A robot vacuum cleaner's dust bin slides out at the rear, and this panel is its visible end, by which the owner draws out and carries 0.4 kg. From the robot's centre on the floor, the body is 154 mm in radius, its rear opening 226.8 mm wide and 58.7 mm high, its underside climbs from 10 mm at radius 112 to 15 mm at 143 and 17.4 mm at the rim, and the bay widens from 107 mm each side at 90 mm back to 113 mm at 103; the bin's rear wall has a 140.5 mm radius and in its middle a notch that reaches in to 129 mm back, 48 mm wide there and 65 mm at its mouth, its ledge reaches 151.4 mm at heights 43 to 45 but is cut back for the latch over its middle 38 mm, to 147.6 mm within 10 mm of the centre and to 146.2 mm beside that, and its boss for one 2.6 mm screw ends 22.6 mm up, 143 mm back. A latch plate 33.4 mm wide, 147.8 to 149.7 mm back, slides down 3.5 mm on a 4.2 mm spring whose foot is 22.6 mm up, and shows a thumb face 29.4 mm wide at heights 43.6 to 55; 100,000 a year.

Seen and handled daily, the panel is moulded in coloured ABS, which gives a good surface and survives knocks. It continues the body's round and its sloping underside, is 225 mm wide and ends 58.3 mm above the floor, so it passes the opening with 0.4 mm or more at each side.

The wall thins from 2.6 mm near the foot to 1.4 mm at the top, and the floor is 2 mm. One screw from below holds the panel to the bin; its head is sunk against 1.6 mm of material, out of reach of the floor.

The latch needs no frame of its own. Upright ribs guide its plate at the sides and from behind, two short cheeks hold the spring's foot, and a rib beside the screw's boss carries it. The thumb face looks out of a 30 x 15.1 mm window, which leaves room for the 3.5 mm stroke.

Low curved ribs under the floor give the fingers a grip.

CAD program (CadQuery, mm):

```python
"""Bin panel."""

import math

import cadquery as cq

WALL = 2
DRAFT = 0.6
GAP = 0.2  # between mouldings
CLEAR = 2.9
HEAD = 5.4
RADIUS, HEIGHT = 154, 70
BELLY = 10
FLAT_R = 112
CONE_R = 143
CONE_Z = 15
RIM_Z = 17.4
BIN_X = 68
BIN_Y = 99.6
BIN_EAR = (90.6, 106.6)
BIN_R = 140.5
BIN_RIM = 45
BIN_TOP = 58.3
BIN_NOTCH = (129, 24, 33)
BAY_Z = 42.9
PANEL_Y = 112.6
PANEL_R = 151.3
STEP_Z = (40.5, 44.7)
BIN_SCREW_X = 143
BIN_SCREW_Z = 21
FINGER_RIBS = [(134.5, -8.5, 17), (139, 2.5, 8), (143, 2.5, 9), (147, 2.5, 9.5)]  # radius, start and arc
LATCH_SEAM_Y = 17.5
LATCH_X, LATCH_Y, LATCH_Z, LATCH_TRAVEL, LATCH_SPRING_Z = (147.8, 149.7), 15, (43.6, 55), 3.5, (22.6, 34)


def both(points):
    """A half outline at +y, closed by its mirror image."""
    return [*points, *[(x, -y) for x, y in reversed(points) if y]]


def level(z):
    return cq.Workplane("XY", origin=(0, 0, z))


def bars(x, y0, y1, start, end, draft=DRAFT):
    """A bar from x outward and its mirror image on the robot's other side."""
    middle = (x + FAR) / 2, (y0 + y1) / 2
    return level(start).pushPoints(both([middle])).rect(FAR - x, y1 - y0).extrude(end - start, taper=draft)


def spun(profile, start=0, arc=360):
    """A profile of (r, z) points, turned about z from the angle start."""
    outline = cq.Wire.makePolygon([cq.Vector(r, 0, z) for r, z in profile], close=True)
    turned = cq.Solid.revolve(outline, [], arc, cq.Vector(0, 0, 0), cq.Vector(0, 0, 1))
    return cq.Workplane(obj=turned).rotate((0, 0, 0), (0, 0, 1), start)


FAR = 170  # beyond the body


def above(profile, lift=0.0):
    """What lies over the underside, raised by lift, of a profile that starts along z = 0."""
    (r0, _), (r1, z1) = profile[1:3]
    lean = (r1 - r0) / z1
    slope = (RIM_Z - CONE_Z) / (RADIUS - CONE_R)
    z = (CONE_Z + lift + slope * (r0 - CONE_R)) / (1 - slope * lean)
    return [(0, BELLY + lift), (FLAT_R, BELLY + lift), (CONE_R, CONE_Z + lift), (r0 + lean * z, z), *profile[2:]]


LATCH_SPRING_D = 4.2


def bin_plan():
    x, narrow, wide = BIN_NOTCH
    notch = both([(FAR, wide + 35), (x + 8, wide), (x, narrow)])
    return (
        cq.Sketch()
        .circle(BIN_R)
        .push([((BIN_X + FAR) / 2, 0)])
        .rect(FAR - BIN_X, 2 * BIN_Y, mode="i")
        .reset()
        .polygon([*notch, notch[0]], mode="s")
        .reset()
        .vertices(">>X[-2]")
        .fillet(6)
        .reset()
    )


panel_room = above([(0, 0), (PANEL_R - 0.1, 0), (PANEL_R + 0.45, BIN_TOP + 1), (0, BIN_TOP + 1)], WALL)
plan = both([(FAR, PANEL_Y), (103.1, PANEL_Y), BIN_EAR])
skin = [(0, 0), (RADIUS + 0.17, 0), (RADIUS - 0.22, STEP_Z[0]), (RADIUS - 0.75, STEP_Z[1]), (RADIUS - 0.9, BIN_TOP), (0, BIN_TOP)]
spring_x = sum(LATCH_X) / 2
low, high = LATCH_Z

# Guides and spring seat of the latch
panel = bars(LATCH_X[0] - 1.2, LATCH_Y + 1.65, LATCH_Y + 3.8, CONE_Z, BIN_TOP - 1, 0.5)
panel = panel.union(bars(LATCH_X[1] - 0.1, LATCH_Y + 0.2, LATCH_Y + 3, CONE_Z, BIN_TOP - 1, 0.5))
panel = panel.union(bars(spring_x - 2, LATCH_SPRING_D / 2 + 0.1, LATCH_SPRING_D / 2 + 1.5, CONE_Z, LATCH_SPRING_Z[0] + 4))

# Screw post with its web
post_r = HEAD / 2 + 2
web_x = BIN_SCREW_X + math.sqrt(post_r**2 - 0.8**2)
post = (
    level(BELLY)
    .moveTo(FAR, -0.8)
    .lineTo(FAR, 0.8)
    .lineTo(web_x, 0.8)
    .threePointArc((BIN_SCREW_X - post_r, 0), (web_x, -0.8))
    .close()
    .extrude(LATCH_SPRING_Z[0] - BELLY, taper=DRAFT)
)
ear = (
    level(BELLY)
    .polyline([(90.6, BIN_Y + 0.3), (90.6, 106.7), (104, 113), (105, 111.2), (92.4, 105.4), (92.4, BIN_Y + 0.3)])
    .close()
    .extrude(BAY_Z - 1 - BELLY, taper=DRAFT)
)
panel = panel.union(post).union(ear).union(ear.mirror("XZ"))
panel = panel.intersect(spun(above([(0, 0), (PANEL_R + 1, 0), (PANEL_R + 1, HEIGHT), (0, HEIGHT)], 1), 45))

# Outer wall and floor
room_corner = cq.selectors.NearestToPointSelector((0, 0, panel_room[3][1]))
room = spun(panel_room, 180).edges(room_corner).fillet(WALL / 2)
panel = panel.union(spun(above(skin), 180).cut(room))
panel = panel.intersect(level(0).polyline(plan).close().extrude(HEIGHT, taper=0.5))

for r, start, arc in FINGER_RIBS:
    z = BELLY + (r - FLAT_R) * (CONE_Z - BELLY) / (CONE_R - FLAT_R)
    for angle in sorted({start, -start - arc}):
        panel = panel.union(spun([(r - 0.6, z + 1), (r - 0.4, z - 0.5), (r + 0.4, z - 0.5), (r + 0.6, z + 1)], angle, arc))

panel = panel.cut(level(BIN_RIM).placeSketch(bin_plan()).extrude(-BIN_RIM, taper=DRAFT))

# Latch opening and the seams beside it
bottom = low - LATCH_TRAVEL - GAP
opening = (
    cq.Workplane("XY")
    .box(FAR - LATCH_X[1], 2 * LATCH_Y, high - bottom, centered=(False, True, False))
    .edges("|X")
    .fillet(1)
    .translate((LATCH_X[1], 0, bottom))
)
seams = bars(PANEL_R - 5, LATCH_SEAM_Y - 0.2, LATCH_SEAM_Y + 0.2, 0, HEIGHT, 0)
seams = seams.cut(spun([(max(x - 0.3, 0), z) for x, z in skin], 180))
panel = panel.cut(opening).cut(seams)

# Screw hole
panel = panel.cut(level(BELLY).center(BIN_SCREW_X, 0).circle((HEAD + 1) / 2).extrude(BIN_SCREW_Z - BELLY, taper=DRAFT))
panel = panel.cut(level(BELLY).center(BIN_SCREW_X, 0).circle(CLEAR / 2).extrude(BIN_RIM - BELLY))

result = panel
```
